The flat top of a greenhouse rover carries a 30 kg crate, 400 × 300 mm, set down anywhere. That top is 2 mm 5052 sheet, 396 mm wide between its folded sides, with an inner bend radius of 2 mm. Three of these stiffeners cross it underneath, 150 mm apart, and any one may get the full 300 N at mid-span. Wiring below leaves 28 mm under the sheet. The top face must stay free of screw heads, the air is damp, and the yearly need is 90.

With 28 mm of room and no screws from above, I choose a 20 × 20 mm square tube with 2 mm walls, stitch-welded to the sheet. It leaves 8 mm over the wiring.

The full 300 N at mid-span gives 300 × 392 / 4 = 29.4 N m. On 787 mm³ that is 37 MPa, which 6063 can take even where welding has softened it. The tube alone sags about 0.7 mm.

It is sawn to 392 mm, the flat width between the bends, so its square ends do not foul the radii. The wall is as thick as the deck, so both heat evenly at the weld. A folded channel could do the same work, but stock tube needs only a saw cut.

The model, in OpenSCAD:

```openscad
// Deck rib. Stitch-welded under the deck.

$fn = 96;

sheet = 2;
bend_r = 2;
shell_w = 400;
inner_w = shell_w - 2 * sheet;
deck_rib = [20, 2];  // side, wall
tube_l = inner_w - 2 * bend_r;

eps = 0.01;

// It lies along x, and hangs from z = 0.
module square_tube(side, wall) {
    translate([0, 0, -side / 2])
        difference() {
            cube([tube_l, side, side], center = true);
            cube([tube_l + 2 * eps, side - 2 * wall, side - 2 * wall], center = true);
        }
}

square_tube(deck_rib[0], deck_rib[1]);
```
